Dealers remove this panel to reach the back of a scrubbing robot, while its steel connection panel stays on the chassis and must remain usable through it. From the centre plane at floor level, on the connection panel's face (x to the rear, y sideways, z up), the fittings on that panel fill y ±65 from z 278 to 459; four M4 threads lie in tabs at x −30.5, at y ±188, z 267 and y ±110, z 475; and two distance sensors, with 46 × 28 mm rubber necks behind 50 × 32 mm flanges, look rearward at y ±135, z 425, square to the skin and so turned outward by about 19°. The neighbouring side panels form an arch over it, the base cover ends at z 229, the docking station comes from behind, it gets splashed, and volume is 2,000 a year.

If the connectors were mounted in the door, every removal would mean undoing hoses and power leads. So the door has a window instead, 142 × 192 mm, and carries nothing but the two sensors.

The window lies at the bottom of a recess that leads in to the panel. The recess's sides open outward by about 8°, which guides the docking station and frees the mould. Behind the window's rim, 0.5 mm is left to the steel panel.

It is moulded in ABS with a 3 mm wall. Four bosses reach in to the tabs, each with a well for an M4 socket screw. The lower pair are 376 mm apart, and a scatter of 0.1% in shrinkage already moves them by 0.4 mm. The screw holes are therefore 5 mm, and the bosses 13 mm to keep their walls.

Inside corners of the recess are rounded. The skin stands 2 mm proud of the side panels, with a gap of 1 to 1.4 mm along the arch.

The sensors' openings are cut straight through along x, the way the mould opens, while the sensors sit square to the skin: seen from behind, a flange is only 47 mm wide and lies 0.7 mm further out. At the end nearer the middle it wouldn't lap an opening of the neck's own 46 mm at all, and splashes would get in. The openings are therefore 44 × 26 mm; the rubber necks squeeze in, and the flanges lap by at least 0.9 mm.

The part in CadQuery (millimetres):

```python
"""Rear door. x = 0 lies 348.5 ahead of the connection panel's face; y runs from the centre plane, z from the floor."""

import math
import cadquery as cq

SIDES = (-1, 1)  # left, right
X = cq.Vector(1, 0, 0)
FAR = 700  # how far cutting bodies reach past the work


def sin(angle):
    return math.sin(math.radians(angle))


def cos(angle):
    return math.cos(math.radians(angle))


def tan(angle):
    return math.tan(math.radians(angle))


def rod(at, d, length, draft=0):
    """A cylinder along x, or a cone that grows by the draft angle."""
    if draft:
        return cq.Solid.makeCone(d / 2, d / 2 + length * tan(draft), length, at, X)
    return cq.Solid.makeCylinder(d / 2, length, at, X)


WALL = 3  # all shells
SEAM = 1  # gap between shells
CORNER_R = WALL / 2  # inside corners of mouldings
WAIST_X, REAR_FULLNESS = 30, 3
PLAN_TAPER, REAR_RIDGE = 1, 1.5  # degrees of draft in the plan
BODY = [(220, -343, 393, 279, 5), (300, -342, 385, 278, 4.9), (380, -339, 376, 275, 4.8), (460, -334, 367, 270, 4.5), (540, -328, 360, 263, 4.2), (620, -320, 353, 255, 3.9),
        (700, -311, 344, 246, 3.6), (780, -301, 332, 236, 3.35), (860, -291, 318, 225, 3.2), (940, -280, 301, 213, 3.1), (1020, -268, 280, 200, 3), (1100, -255, 255, 186, 3)]
BODY_FOOT = 231
ARCH_LINE = [(138, 180), (142, 300), (154, 358), (179, 406), (212, 445), (249, 474), (300, 499), (460, 535)]
RING_POINTS = 48


def between(rows, at):
    """The row at that value of the first column, on a smooth curve through evenly spaced rows."""
    share = (at - rows[0][0]) / (rows[1][0] - rows[0][0])
    k = min(max(int(share), 0), len(rows) - 2)
    t, out = share - k, []
    for i in range(1, len(rows[0])):
        a, b = rows[k][i], rows[k + 1][i]
        p = (b - rows[k - 1][i]) / 2 if k else b - a
        q = (rows[k + 2][i] - a) / 2 if k + 2 < len(rows) else b - a
        out.append((1 + 2 * t) * (1 - t) ** 2 * a + t * (1 - t) ** 2 * p + t * t * (3 - 2 * t) * b + t * t * (t - 1) * q)
    return out


def body_point(turn, z):
    """A point of a plan section; turn runs from 0 at the tail once round."""
    nose, tail, half, nose_n = between(BODY, z)
    c, s = cos(turn), sin(turn)
    n = nose_n if c < 0 else REAR_FULLNESS
    r = (abs(c) ** n + abs(s) ** n) ** (-1 / n)
    x = WAIST_X + r * c * (WAIST_X - nose if c < 0 else tail - WAIST_X)
    y = r * s * (half - tan(PLAN_TAPER) * (WAIST_X + 100 - x))
    return cq.Vector(x + tan(REAR_RIDGE) * (half - abs(y)) * max(c, 0) ** 2, y, z)


def normal(turn, z):
    round_it = body_point(turn + 0.1, z) - body_point(turn - 0.1, z)
    up_it = body_point(turn, z + 0.001) - body_point(turn, z - 0.001)
    return round_it.cross(up_it).normalized()


def body_skin(offset=0):
    """A solid through rings of the surface, moved outward by offset. The first and last ring are flat."""
    levels = range(180, 1001, 41)
    rings = []
    for z in levels:
        turns = [360 * k / RING_POINTS for k in range(RING_POINTS)]
        ring = [body_point(t, z) + normal(t, z) * offset for t in turns]
        if z in (levels[0], levels[-1]):
            level = z + offset * (z == levels[-1])
            ring = [cq.Vector(p.x, p.y, level) for p in ring]
        spline = cq.Edge.makeSpline([*ring, ring[0]], parameters=list(range(RING_POINTS + 1)))
        rings.append(cq.Wire.assembleEdges([spline]))
    return cq.Workplane(obj=cq.Solid.makeLoft(rings))


def under_arch(gap):
    """All across the robot, what lies between the arch line and the corners that close it."""
    return (
        cq.Workplane("XZ", origin=(0, FAR, 0))
        .spline([(x + gap, z - gap) for x, z in ARCH_LINE])
        .lineTo(FAR, 535)
        .lineTo(FAR, 180)
        .close()
        .extrude(2 * FAR)
    )


def hollowed(outer, room):
    """The wall between two nested bodies that stand on one level."""
    foot = cq.Face.makeFromWires(outer.faces("<Z").val().outerWire(), [room.faces("<Z").val().outerWire()])
    walls = outer.faces("not <Z").vals() + room.faces("not <Z").vals()
    return cq.Workplane(obj=cq.Solid.makeSolid(cq.Shell.makeShell([*walls, foot])))


def runs_round(edge):
    """Whether an edge runs round a recess rather than along its depth."""
    box = edge.BoundingBox()
    return box.xlen < max(box.ylen, box.zlen)


def dented(room, recess, low, high):
    """The room less a recess, with a radius where it leaves the wall, between the corners low and high."""
    dent = room.cut(recess)
    return dent.edges(cq.selectors.BoxSelector(low, high)).filter(runs_round).fillet(CORNER_R)


REAR_SONAR = (135, 425)  # (|y|, z)
NOSE_SONAR_SIZE = (50, 32)
DOOR_STEP = 2  # the rear door stands proud of the flanks
DOCK_X, DOCK = 352, (78, 264, 470)  # the docking recess: half width, bottom, top
DOCK_MIDDLE = (DOCK[1] + DOCK[2]) / 2
REAR_TAB_X, REAR_SCREWS = 318, [(188, 267), (110, 475)]  # (|y|, z)
REAR_SCREW_PLAY = 1  # takes up the moulding's scatter across its width


def dock_recess(grow):
    wide, high = 2 * (DOCK[0] + grow), DOCK[2] - DOCK[1] + 2 * grow
    floor = cq.Sketch().rect(wide, high).vertices().fillet(14 + grow)
    mouth = cq.Sketch().rect(wide + 16, high + 16).vertices().fillet(20 + grow)
    return (
        cq.Workplane("YZ", origin=(DOCK_X - grow, 0, DOCK_MIDDLE))
        .placeSketch(floor, mouth.moved(cq.Location((0, 0, 60))))
        .loft(ruled=True)
        .faces("<X")
        .edges()
        .fillet(CORNER_R + grow)
    )


# The dock panel shows through its window, so that it comes off with nothing on it but two sonars.
feet = [cq.Vector(REAR_TAB_X, s * y, z) for y, z in REAR_SCREWS for s in SIDES]

outer = body_skin(DOOR_STEP).cut(dock_recess(0))

room = dented(body_skin(DOOR_STEP - WALL), dock_recess(WALL), (DOCK_X + 4, -100, DOCK[1] - 14), (DOCK_X + 58, 100, DOCK[2] + 15))
for at in feet:
    boss = rod(at, 12 + REAR_SCREW_PLAY, 90, 0.7)
    room = dented(room, boss, (at + cq.Vector(10, -10, -10)).toTuple(), (at + cq.Vector(90, 10, 10)).toTuple())

door = (
    hollowed(outer, room)
    .intersect(under_arch(SEAM / 2))
    .intersect(cq.Workplane(origin=(0, -FAR, BODY_FOOT)).box(FAR, 2 * FAR, FAR - BODY_FOOT, centered=False))
)

# bores for M4 socket screws at the feet of the bosses
for at in feet:
    door = door.cut(rod(at + X * WALL, 7.3 + REAR_SCREW_PLAY, 100, 0.55))
    door = door.cut(rod(at - X * 2, 4 + REAR_SCREW_PLAY, WALL + 3))

dock_window = (
    cq.Workplane("YZ", origin=(DOCK_X - 5, 0, DOCK_MIDDLE))
    .rect(2 * (DOCK[0] - 7), DOCK[2] - DOCK[1] - 14)
    .extrude(7)
    .edges("|X")
    .fillet(8)
)

# smaller than the rubber necks, so that the tilted flanges lap them
sonar_windows = (
    cq.Workplane("YZ", origin=(330, 0, 0))
    .pushPoints([(s * REAR_SONAR[0], REAR_SONAR[1]) for s in SIDES])
    .slot2D(NOSE_SONAR_SIZE[0] - 6, NOSE_SONAR_SIZE[1] - 6)
    .extrude(80)
)

result = door.cut(dock_window).cut(sonar_windows)
```
